- Shuts a lithium cell for good inside a toy's slide-in battery pack, and gives the thumb something to push against. Datum: pack floor z 0, nose +y, mm.
- Drawer below, in PA6: rim at z 11.5, 22 wide, y −18.5 to 13.6, wall 0.6, tail corners cut 2.5 × 4.5. A thicker patch on its nose wall, 12 wide, reaches y 14.3.
- In the drawer: the cell with its protection board, top at z 10.6, y −15 to 12.5; and at the tail, y −17.8, two upright contact plates, top at z 11.4. The lid must not press on them.
- Drawer's latch: a strip 11 wide running to y 38. Its finger pad, top at z −2.1 over y 31 to 38, must rise about 4 when pinched with up to 10 N.
- Above the pack: rails at x ±10.2, underside z 12.3, and a ceiling at z 15.1.
- The holder's floor, 0.9 thick, has two slots 5.5 wide at x ±4.75, from y −8 to 17. Put in upside down and pushed with 30 N, the pack must stop on these, at least 5 short of home.
- 100,000 a year.

A child must not open the pack, so the lid is welded on by ultrasound. That calls for the drawer's own material, PA6, injection moulded. A lip enters the drawer along its sides and nose, 0.2 mm too wide on each side, and melts into the wall. A chamfer on the lip centres it first.

The plate is 0.6 mm thick and ends at z 12.1, just under the rails. From its nose a channel 14 mm wide slopes down over the latch to a thumb pad, 6 mm above the finger pad. That leaves room for the latch to rise. Its sides stiffen it and stand wide enough apart for the strip to rise between them, and a 1.5 mm lip gives the thumb a hold.

Two ribs at the tail, 1.5 mm high and 9.5 mm apart, pass under the ceiling. Upside down they drop into the slots, and their square ends stop the pack 9.5 mm short. Ramps on the other side lift them out.

CAD program (build123d, mm):

```python
"""Battery lid."""

import functools
import math
from build123d import *

DRAFT = 1.0
SHUT_OFF = 3  # the lean of edges along which the halves of a mould pass each other
PLAY = 0.1
LEAD_IN = 0.3
WALL = 0.9
BODY_R = 1.5
VENT_PITCH = 9.5
DRAWER_W, DRAWER_H, DRAWER_FROM, DRAWER_TO, DRAWER_WALL = 22, 11.5, -18.5, 13.6, 0.6
DRAWER_TAPER, DRAWER_TAPER_L = 2.5, 4.5  # the leading corners
PACK_H, LID_LIP_H = DRAWER_H + DRAWER_WALL, 0.8
LID_RIB_Y, LID_RIB_H, LID_RIB_L, LID_RIB_LAND = DRAWER_FROM + 1, 1.5, 5, 1.5
WELD_SHEAR = 0.2  # the lid's lip is this much wider than the drawer on each side, and melts into its wall
LATCH_T = 1.4
LATCH_ROOT_Y = 14.3
LATCH_TIP_Y = 38
LATCH_DROP = 3.5
GRIP_W, GRIP_L, GRIP_LIP, GRIP_GAP = 14, 7, 1.5, 6  # the lid's fixed grip stands over the latch's pad, and stops it
GRIP_SKIRT = (6, 3.2, 1.5)  # how deep its sides hang beside the latch: at the root, the heel and the tip


def tan(degrees):
    return math.tan(math.radians(degrees))


def tapered(outline, start, end, angle=DRAFT):
    """The outline drawn from height start to height end, narrowing by the draft angle."""
    with BuildPart() as prism:
        extrude(outline, abs(end - start), dir=(0, 0, 1), taper=angle)
        if end < start:
            mirror(about=Plane.XY, mode=Mode.REPLACE)
    return prism.part.moved(Location((0, 0, start)))


def block(width, length, start, end, at=(0, 0), radius=0, angle=DRAFT, edge=0):
    """A drafted rectangular block, full size at height start. radius rounds its corners, and edge its far face."""
    with BuildSketch() as outline:
        with Locations(at):
            RectangleRounded(width, length, radius) if radius else Rectangle(width, length)
    with BuildPart() as solid:
        add(tapered(outline.sketch, start, end, angle))
        if edge:
            fillet(solid.faces().sort_by(Axis.Z)[-1 if end > start else 0].edges(), edge)
    return solid.part


def profiled(plane, width, *points):
    """A profile extruded equally to both sides of its plane."""
    with BuildPart() as solid:
        with BuildSketch(plane):
            Polygon(*points, align=None)
        extrude(amount=width / 2, both=True)
    return solid.part


def drawer_plan(inset=0):
    """The pack seen from above, tapered at its tail so that it finds the holder's mouth."""
    x = DRAWER_W / 2
    side = [(x - DRAWER_TAPER, DRAWER_FROM), (x, DRAWER_FROM + DRAWER_TAPER_L), (x, DRAWER_TO)]
    with BuildSketch() as plan:
        Polygon(*side, *[(-x, y) for x, y in reversed(side)], align=None)
        fillet(plan.vertices(), BODY_R)
        if inset:
            offset(amount=-inset)
    return plan.sketch


GRIP_TOP = LATCH_T - LATCH_DROP + GRIP_GAP + DRAWER_WALL


def grip_hem():
    """The lower edge of the grip's sides."""
    return [(DRAWER_TO, PACK_H - GRIP_SKIRT[0]), (LATCH_TIP_Y - GRIP_L, GRIP_TOP - GRIP_SKIRT[1]), (LATCH_TIP_Y, GRIP_TOP - GRIP_SKIRT[2])]


def grip_body(wall):
    """The lid's grip, a channel that slopes down to a finger pad; with a wall, the room under it."""
    top, pad, heel = PACK_H - wall, GRIP_TOP - wall, LATCH_TIP_Y - GRIP_L
    hem = [(y + side * wall, z - wall) for side, (y, z) in zip((-1, 0, 1), grip_hem())]
    with BuildPart() as grip:
        add(profiled(Plane.YZ, 2 * GRIP_W, *hem, (hem[-1][0], pad), (heel - wall / 2, pad), (LATCH_ROOT_Y + 2 - wall / 2, top), (hem[0][0], top)))
        add(block(GRIP_W - 2 * wall, 4 * LATCH_TIP_Y, -1, PACK_H + 1), mode=Mode.INTERSECT)
    return grip.part


def grip_relief():
    """The leaning back edge of the outer half of each side; the inner half bears on the drawer's nose wall."""
    bottom = PACK_H - GRIP_SKIRT[0] - 1
    with BuildPart() as relief:
        with GridLocations(2 * GRIP_W - 1.5 * DRAWER_WALL, 0, 2, 1):
            add(profiled(Plane.YZ, GRIP_W, (DRAWER_TO, DRAWER_H), (DRAWER_TO, bottom), (DRAWER_TO + (DRAWER_H - bottom) * tan(SHUT_OFF), bottom)))
    return relief.part


@functools.cache
def make_battery_lid():
    # A lip enters the drawer along its sides and nose: the weld's shear joint, with a lead-in that centres the lid under the horn
    with BuildPart() as lip:
        add(tapered(drawer_plan(DRAWER_WALL - WELD_SHEAR), DRAWER_H, DRAWER_H - LID_LIP_H, DRAFT / 2))
        chamfer(lip.faces().sort_by(Axis.Z)[0].edges(), LEAD_IN)
        extrude(drawer_plan(2 * DRAWER_WALL), PACK_H, mode=Mode.SUBTRACT)
        split(bisect_by=Plane.XZ.offset(-DRAWER_FROM - DRAWER_TAPER_L - 1), keep=Keep.BOTTOM)
    with BuildPart() as lid:
        add(tapered(drawer_plan(), DRAWER_H, PACK_H, 20))
        # Two ribs key the pack. Upside down, they drop into the holder's air slots and butt on their ends, well short of the contacts; their ramps lift them out again
        with Locations((0, LID_RIB_Y, PACK_H)), GridLocations(VENT_PITCH, 0, 2, 1):
            add(profiled(Plane.YZ, DRAWER_WALL + PLAY, (0, 0), (LID_RIB_L, 0), (LID_RIB_LAND, LID_RIB_H), (LID_RIB_H * tan(DRAFT), LID_RIB_H)))
        add(grip_body(0))
        add(grip_body(DRAWER_WALL), mode=Mode.SUBTRACT)
        add(grip_relief(), mode=Mode.SUBTRACT)
        add(block(GRIP_W - 5 * PLAY, 3, DRAWER_H, PACK_H, (0, DRAWER_TO)))
        add(block(GRIP_W - 2 * PLAY, WALL, GRIP_TOP, GRIP_TOP + GRIP_LIP, (0, LATCH_TIP_Y - WALL / 2), angle=3))
        add(lip.part)
    return lid.part


result = make_battery_lid()
```
